A ceiling fan's standing motor shaft has to be joined to the rod above it by a part that also carries a round steel plate, 3 mm thick with a 30.2 mm bore, whose top face is the datum. The shaft ends 5.8 mm above it in 13 mm of M12x1 thread, with a 14.9 mm stem from 9.7 mm below the datum downward and a 4 mm cross hole at 16.2 mm below; the rod is 26.9 mm across, ends 6.8 mm above the datum and has a 6.4 mm cross hole at 18.8 mm, and a sheet housing with a 44 mm hole drops over the joint on to the plate. The fan's leads, up to 2 mm thick, and a 1.5 mm safety rope run from the hollow rod down the shaft's 8 mm bore. The joint takes 450 N of pull, 9.3 N m of bending and 1.5 N m of torque in both directions without loosening or rattling, wherever the threads start, and it needs an M4 earth point; yearly need 50,000.

Turned S235 suits the concentric bores and welds to the plate; zinc follows the welding. A 30 mm neck takes the plate, which stops under a 38 mm shoulder, and the 38 mm body passes the housing's hole.

From below, a 15 mm bore 12 mm deep guides the shaft's stem into 15 mm of M12x1 thread. A tight 3 mm cross hole in the neck takes a spring pin that locks the shaft. The holes line up every half turn, or 0.5 mm of height, and the shaft's 4 mm hole covers that step. The pin leaves (8 - 3) / 2 = 2.5 mm of the shaft's bore on each side for the leads and the rope. An M5 set screw takes up the remaining play.

The upper bore is 27.5 mm, and two M4 side screws remove its 0.6 mm of play. With 5.25 mm walls, the rod's 6 mm pin bears at 225 / (6 × 5.25) = 7 MPa. The earth thread sits in the neck, below the plate.

The part in FreeCAD (millimetres):

```python
"""Socket, upright, with its lower end at z = 0; the datum, the plate's top face, is at z = 21.2."""

import math

import FreeCAD as App
import Part
from FreeCAD import Vector

SHEET = 0.8
Z_HOUSING = 180
ROD_PLAY = 0.6
ROD_D = 26.9
PIN_HOLE = 6.4
CLEVIS_UP = 12
SOCKET_D, SOCKET_NECK_D, SOCKET_BORE, SOCKET_H = 38, 30, ROD_D + ROD_PLAY, 56
PILOT_H, ROD_SEAT, LOCK_UP, SIDE_SCREW_UP = 12, 27, 5, 48
LOCK_PIN_D = 3
Z_SOCKET, Z_FLANGE = 158, Z_HOUSING - SHEET
Z_ROD = Z_SOCKET + ROD_SEAT + 1  # the pin carries, clear of the socket's floor
Z_CLEVIS = Z_ROD + CLEVIS_UP
BEARING_BORE = 15
THREAD_D = 12

EARTH_TURN = 225

shoulder = Z_FLANGE - Z_SOCKET
profile = [
    (BEARING_BORE / 2, 0), (SOCKET_NECK_D / 2, 0), (SOCKET_NECK_D / 2, shoulder), (SOCKET_D / 2, shoulder),
    (SOCKET_D / 2, SOCKET_H), (SOCKET_BORE / 2, SOCKET_H), (SOCKET_BORE / 2, ROD_SEAT), (THREAD_D / 2, ROD_SEAT),
    (THREAD_D / 2, PILOT_H), (BEARING_BORE / 2, PILOT_H),
]
points = [Vector(r, 0, z) for r, z in profile]
socket = Part.Face(Part.makePolygon(points + points[:1])).revolve(Vector(0, 0, 0), Vector(0, 0, 1), 360)
end_edges = [
    e for e in socket.Edges
    if all(min(abs(v.Z), abs(v.Z - SOCKET_H)) < 1e-5 for v in e.Vertexes)
]
socket = socket.makeChamfer(0.5, end_edges)

clevis_pin = Part.makeCylinder(
    PIN_HOLE / 2, 2 * SOCKET_D, Vector(-SOCKET_D, 0, Z_CLEVIS - Z_SOCKET), Vector(1, 0, 0)
)
lock_screw = Part.makeCylinder(2.5, SOCKET_D / 2, Vector(0, 0, LOCK_UP), Vector(1, 0, 0))
lock_pin = Part.makeCylinder(LOCK_PIN_D / 2, SOCKET_D, Vector(0, -SOCKET_D / 2, LOCK_UP), Vector(0, 1, 0))
side_screws = Part.makeCylinder(2, 2 * SOCKET_D, Vector(0, -SOCKET_D, SIDE_SCREW_UP), Vector(0, 1, 0))
earth_angle = math.radians(EARTH_TURN)
socket_earth = Part.makeCylinder(
    2, SOCKET_D / 2, Vector(0, 0, LOCK_UP), Vector(math.cos(earth_angle), math.sin(earth_angle), 0)
)

result = socket.cut(clevis_pin).cut(lock_screw).cut(lock_pin).cut(side_screws).cut(socket_earth)
Part.show(result)
```
